- Floor of the cabinet behind a stacker's mast; drive, castors and scanners are mounted on it.
- x from the centre line, y rearward from the chassis front. Bulkhead rear face: y = 264.
- Drive: turns about (0, 815) and sweeps a 142 mm radius through the floor.
- Castors: turn about (±385, 815) and sweep 117 mm. Their stands' feet begin 130 mm before and behind.
- Two suspension posts at (±215, 815), each on an M16 screw from below; they must shift 2 mm any way before tightening. Each pulls up with 2.6 kN.
- Two 50 mm square steel bars are welded under the floor at x = ±215, from the bulkhead to y = 1,000. The post screws pass through them, and they take the posts' pull.
- Scanners: 85 mm square feet with 14 mm corners, centred on (±532, 1,046). Two M6 screws and two 6 mm dowels each, on a 50 mm square. A replacement must look the same way.
- Uprights bring leg loads in at the front edge.
- 150 a year.

Almost everything here is a hole in the right place, so one laser-cut plate is the natural part. It is 8 mm S355, since the front edge also takes leg load from the uprights.

The drive's well is 320 mm across, which leaves 18 mm round its sweep. The castor wells are 244 mm: 5 mm clear of the wheels, and 8 mm short of the stands' feet. Between the wells, 103 mm of plate remains for each post and the 50 mm bar under it; the plate alone would be too limp for the posts' pull. The post holes are 20 mm for M16 screws, which gives the 2 mm of shift.

Only the four dowel holes need more than the laser's accuracy, and they are reamed to 6 mm. The plate is 1,208 mm wide and ends at y = 1,125. Its rear corners have a 110 mm radius, and the scanners' feet still lie wholly on the plate, with about 7 mm to spare.

CAD program (build123d, mm):

```python
"""Deck."""

from build123d import *

SIDES = (-1, 1)
CLEAR = {3: 3.4, 4: 4.5, 5: 5.5, 6: 6.6, 8: 9, 10: 11, 12: 13.5, 14: 14.5, 16: 17.5, 24: 25}
BULKHEAD_Y = 258
BULKHEAD_T = 6
BULKHEAD_BACK = BULKHEAD_Y + BULKHEAD_T
DECK_X, DECK_END, DECK_R, DECK_T, DECK_TOP = 604, 1125, 110, 8, 88
SCANNER_AT = (532, 1046)
SCANNER_HOLES = 50
SCANNER_SCREWS = [(s * SCANNER_HOLES / 2, -s * SCANNER_HOLES / 2) for s in SIDES]
SCANNER_DOWELS = [(x, -y) for x, y in SCANNER_SCREWS]
SCANNER_DOWEL_D = 6
DRIVE_Y = 815
POST_X = 215
GUIDE_SCREW = 16
GUIDE_FLOAT = 2
GUIDE_HOLE = GUIDE_SCREW + 2 * GUIDE_FLOAT
CASTOR_X = 385


def outline(*corners, mode=Mode.ADD):
    """A polygon; a third number rounds that corner."""
    face = Face(Wire.make_polygon([c[:2] for c in corners]))
    for c in corners:
        if len(c) > 2:
            face = face.fillet_2d(c[2], [face.vertices().sort_by_distance((c[0], c[1], 0))[0]])
    add(face if face.normal_at().Z > 0 else -face, mode=mode)


def both_sides(*corners):
    """The corners of a symmetric outline, from those of one half."""
    return [*corners, *[(-c[0], *c[1:]) for c in reversed(corners)]]


def holes(d, *spots):
    with Locations(*spots):
        Circle(d / 2, mode=Mode.SUBTRACT)


SCANNER_PLACES = [Pos(s * SCANNER_AT[0], SCANNER_AT[1], DECK_TOP) * Rot(0, 0, 45 - 45 * s) for s in SIDES]


def spots(place, points):
    return [tuple((place * Pos(*p)).position)[:2] for p in points]


with BuildPart() as deck:
    with BuildSketch():
        outline(*both_sides((DECK_X, BULKHEAD_BACK), (DECK_X, DECK_END, DECK_R)))
        holes(320, (0, DRIVE_Y))  # wells for the wheels
        holes(244, *[(s * CASTOR_X, DRIVE_Y) for s in SIDES])
        holes(GUIDE_HOLE, *[(s * POST_X, DRIVE_Y) for s in SIDES])
        holes(CLEAR[6], *[p for place in SCANNER_PLACES for p in spots(place, SCANNER_SCREWS)])
        holes(SCANNER_DOWEL_D, *[p for place in SCANNER_PLACES for p in spots(place, SCANNER_DOWELS)])
    extrude(amount=DECK_T)

result = deck.part
```
